This sliding wedge, one in each of 600 chucks a year, turns a 23.2 kN rearward pull into inward force on two jaws, moving 16 mm in a greased bore 132 mm across and 56 mm long. With the centre of its front face, fully forward, as datum, each jaw's hook is 33 mm wide and 11.48 mm thick on a 15 mm outer web, leans outward 13.25 degrees from 33 mm off the axis, reaches 40 mm deep and takes 37 kN; six M12 bolts pass on 133.4 mm at 60, 90, 120, 240, 270 and 300 degrees from the jaw line. A fixed 55.5 mm sleeve reaches 13 mm deep inside a 61 mm hole ahead; behind, a ring 105.7 mm across and 13.5 mm thick is held by six M8 screws on 89 mm, at 40, 90, 140, 220, 270 and 320 degrees from the jaw line, and traps a nut, 66 mm across with a 60 mm collar, whose 72 mm flange sits 26 mm deep; the nut reaches 7.5 mm ahead of the flange, and its collar 5 mm more.

The hooks slide in their grooves under 37 kN, so the wedge is 20MnCr5, turned from hollow bar, case hardened and ground.

Its length is the bore's 56 mm less the 16 mm stroke: 40 mm. The front 26 mm carries the T-grooves. They are 11.5 mm thick and 50.5 mm wide over their round sides, with a 19.5 mm mouth for the web, and run right through so that a cutter can pass. Their sides are round, to ease the stress where the lips begin.

The outside runs with 0.02 mm play. Six 14 mm flutes clear the bolts. Over the lips the outside is eased by up to 0.6 mm, because they spread under load and must not rub the bore.

A 60 mm nose extends 10 mm forward over the sleeve, with 0.25 mm a side, so that the two still overlap at full pull. The rear skirt surrounds the ring and is cut away behind the grooves for the hooks.

The part in CadQuery (millimetres):

```python
"""Plunger."""

from math import cos, radians, sin, tan
import cadquery as cq

edge = 0.5  # broken edges
play = 0.02
room = 0.5
drill_point = 118
THREAD_PITCH = {4: 0.7, 5: 0.8, 6: 1, 8: 1.25, 10: 1.5, 12: 1.75}
TAP_DRILL = {4: 3.3, 5: 4.2, 6: 5, 8: 6.8, 10: 8.5, 12: 10.2}
body_l = 91
bolt_circle, bolt_angles = 133.4, (60, 90, 120, 240, 270, 300)  # A2-6
throat_d, cavity_d, cavity_z = 61, 132, -30  # the bolt holes lie half open in the cavity's wall
recess_depth = 5
recess_z = recess_depth - body_l
sleeve_d = 55.5
wedge_angle, stroke = 13.25, 16  # 3.7 a jaw once the play is taken up
groove_x, groove_t, groove_w, gap_w = 33, 11.5, 38, 19.5
groove_end_d = groove_t + 2 * room  # the grooves' sides are round
plunger_l = cavity_z - recess_z - stroke
plunger_bore, wedge_l, skirt_bore, skirt_gap = sleeve_d + room, 26, 106, 54
nose_d, nose_l = throat_d - 2 * room, 10  # slides over the cover's sleeve
flute_d = 14  # clear of the mounting bolts
eased_r, eased_x = 67.4, 2  # off-centre arcs keep the lips, which spread under load, clear of the bore
ring_circle, ring_angles = 89, (40, 90, 140, 220, 270, 320)
ring_m = 8
ring_tap = 13
nut_d = 66
nut_front = 7.5
collar_d = 60
collar_l = 5
collar_z = nut_front + collar_l


def on_circle(d, angles):
    return [(d / 2 * cos(radians(a)), d / 2 * sin(radians(a))) for a in angles]


def point_l(d):
    return d / 2 / tan(radians(drill_point / 2))


def pilot_l(m, depth):
    """How deep the tap drill goes for a thread of that depth."""
    return depth + 2 * THREAD_PITCH[m]


def turned(*profile):
    return cq.Workplane("XZ").polyline(profile).close().revolve(360, (0, 0, 0), (0, 1, 0))


def tapped(m, depth):
    """A blind tapped hole, with its countersink, going up from the origin."""
    drill_r, drill_depth = TAP_DRILL[m] / 2, pilot_l(m, depth)
    return turned((0, 0), (m / 2 + edge, 0), (m / 2, edge), (m / 2, depth), (drill_r, depth),
                  (drill_r, drill_depth), (0, drill_depth + point_l(TAP_DRILL[m])))


r, bore, nose, skirt = (cavity_d - play) / 2, plunger_bore / 2, nose_d / 2, skirt_bore / 2
pilot, pilot_z, collar, end_z = (nut_d + room) / 2, nut_front + room - wedge_l, (collar_d + room) / 2, collar_z + room - wedge_l

plunger = turned((bore + edge, nose_l), (nose - edge, nose_l), (nose, nose_l - edge), (nose, 0), (r - 2 * edge, 0),
                 (r, -2 * edge), (r, edge - plunger_l), (r - edge, -plunger_l), (skirt + edge, -plunger_l),
                 (skirt, edge - plunger_l), (skirt, -wedge_l), (pilot, -wedge_l), (pilot, pilot_z), (collar, pilot_z),
                 (collar, end_z), (bore, end_z), (bore, nose_l - edge))
for x in (eased_x, -eased_x):
    plunger = plunger.intersect(
        cq.Workplane("XY").center(x, 0).circle(eased_r).extrude(1.5 * plunger_l, both=True)
    )

flutes = cq.Workplane("XY").pushPoints(on_circle(bolt_circle, bolt_angles)).circle(flute_d / 2).extrude(-plunger_l)
plunger = plunger.cut(flutes)

groove = (
    cq.Workplane("XY")
    .box(groove_t, groove_w, 3 * plunger_l, centered=(False, True, True))
    .union(cq.Workplane("XY").box(r, gap_w, 3 * plunger_l, centered=(False, True, True)))
    .union(
        cq.Workplane("XY")
        .pushPoints([(groove_t / 2, groove_w / 2), (groove_t / 2, -groove_w / 2)])
        .circle(groove_end_d / 2)
        .extrude(1.5 * plunger_l, both=True)
    )
    .rotate((0, 0, 0), (0, 1, 0), -wedge_angle)
    .translate((groove_x, 0, 0))
)
plunger = plunger.cut(groove).cut(groove.rotate((0, 0, 0), (0, 0, 1), 180))

# the skirt is open behind the grooves
plunger = plunger.cut(
    cq.Workplane("XY", origin=(0, 0, -wedge_l)).rect(cavity_d, skirt_gap).extrude(-plunger_l)
)

ring_hole = tapped(ring_m, ring_tap)
for x, y in on_circle(ring_circle, ring_angles):
    plunger = plunger.cut(ring_hole.translate((x, y, -wedge_l)))

result = plunger
```
